Each servo drive in a robotic digit is closed on its idle side by a lid, which comes off when the servo is changed. Take x along the joint axis toward the output and z from the axis to the tail. The housing ends at x -9.8 with a 10 mm nose radius, a width of 20 mm and its tail at z 26.9. The servo, 8 mm thick from z -4.3 to 19.2, stands out of it to x -12.2. Inside, a metal frame has flanks at y ±7, and there are slots beside them at z 9.45 to 15.75, from y -8 to the rear flank and from the front flank to y 8.5, open down to x 3. Two M2 screws lie in these slots at x 0, z 12.6, the front one reaching only to y 8.9. In a finger the lid also keeps in a 2 mm pin of the housing, which lies along x at y -4.8, z -5.7 and ends at x -9.5. While the fingers stand straight, the next one begins at x -15; when they swing sideways it comes nearer. The lid carries no joint load and works indoors. Yearly need: 60.

The servo already reaches x -12.2, so the lid has to be thin there. I put its outer face at x -13, which leaves a floor of 0.8 mm under the servo and 2 mm to the next finger while both stand straight. Elsewhere it is 3.2 mm thick. Nothing loads it, and PA12 powder printing gives floor, pocket and tongues in one piece.

The 2 mm beside the lid do not last when a finger swings. Its joint lies 77.5 mm from the axis of that swing, so a lean of 1.5 degrees toward the next finger uses them up (77.5 x sin 1.5° = 2.0 mm). No lid can be thin enough for that: the next finger has to make way first.

I want no screws of its own. Two tongues, 6 mm wide and 1 mm thick, reach 12.4 mm into the housing beside the frame's flanks. The two M2 screws that are there anyway enter 2.4 mm holes in them and lock the lid. The rear tongue fills its slot and is clamped; the front one has 0.3 mm to the flank and 0.2 mm outside, so the lid still goes in by hand. The tongue ends are chamfered to find their slots.

The pocket has 0.4 mm round the servo. A 3.2 mm hole on the axis lets a pin push the servo out of the lid. The nose end is cut off flat at z -8, which still covers the housing's pin, with a step at its front corner, and the outer edge at the tail has a 1.2 mm chamfer.

CAD program (CadQuery, mm):

```python
"""Cradle: the lid on the idle side of a servo's housing (pod). Its tongues lie beside the flanks of the metal frame (carrier), where two screws pass through them."""

import cadquery as cq

HALF_W = 13  # half a finger's width, rounded up so that a servo and its two bearings fit
HALF_T = 10  # half a finger's thickness, and the radius of barrels and cheeks
FIT = 0.15  # play a side in printed pockets
EDGE_BREAK = 0.3
M2_CLEAR = 2.4
SERVO_L, SERVO_W, SERVO_H = 23.5, 8, 16.8
SERVO_NOSE, SERVO_NOSE_R = 4.3, 2  # axis to the near end of the case, and its corners
SERVO_FLOOR_X = -12.2
SERVO_TAIL = SERVO_L - SERVO_NOSE
SERVO_PLAY = 0.4  # a side, round the servo in its pocket
POD_BACK_X = -9.8
POD_TAIL = 26.9
NICK = 1.2
LOCK_X = 0
LOCK_Z = 12.6
TONGUE_W, TONGUE_T, TONGUE_END_X = 6, 1, 2.6
SHOULDER_Z, TAB_Y, TAB_L, TAB_R = 2.4, 5.7, 8, 1.5  # idle side of the cradle
PUSH_HOLE_D = 3.2  # to push the servo out of its cradle
CARRIER_W = 14


def across(x):
    """Sketch plane square to x: the sketch's axes are y and z."""
    return cq.Workplane("YZ", origin=(x, 0, 0))


def span(x, u0, u1, v0, v1):
    """A rectangle by its edges, square to x."""
    return across(x).center((u0 + u1) / 2, (v0 + v1) / 2).rect(u1 - u0, v1 - v0)


def servo_pocket(play):
    return (
        span(SERVO_FLOOR_X, -SERVO_W / 2 - play, SERVO_W / 2 + play, -SERVO_NOSE - play, SERVO_TAIL + play)
        .extrude(SERVO_H)
        .edges("|X").edges("<Z").fillet(SERVO_NOSE_R + play)
    )


half, ends = CARRIER_W / 2, (LOCK_Z - TONGUE_W / 2, LOCK_Z + TONGUE_W / 2)
thickness = POD_BACK_X + HALF_W

cradle = (
    across(-HALF_W).circle(HALF_T).extrude(thickness)
    .union(span(-HALF_W, -HALF_T, HALF_T, 0, POD_TAIL).extrude(thickness))
    .cut(span(-HALF_W, -HALF_T, HALF_T, -HALF_T, -TAB_L).extrude(thickness))
    .cut(span(-HALF_W, TAB_Y, HALF_T, -HALF_T, -SHOULDER_Z).extrude(thickness))
    .edges("|X").edges("<Z").fillet(TAB_R)
    .cut(across(-HALF_W).circle(PUSH_HOLE_D / 2).extrude(thickness))
    .faces(">Z").edges("<X").chamfer(NICK)
)

# Tongues and servo pocket
tongue_l = TONGUE_END_X - POD_BACK_X
cradle = (
    cradle
    .union(span(POD_BACK_X, -half - TONGUE_T, -half, *ends).extrude(tongue_l))
    .union(span(POD_BACK_X, half + 2 * FIT, half + 2 * FIT + TONGUE_T, *ends).extrude(tongue_l))
    .faces(">X").edges().chamfer(EDGE_BREAK)
    .cut(servo_pocket(SERVO_PLAY))
    .cut(cq.Workplane("XZ").center(LOCK_X, LOCK_Z).circle(M2_CLEAR / 2).extrude(HALF_T, both=True))
)

result = cradle
```
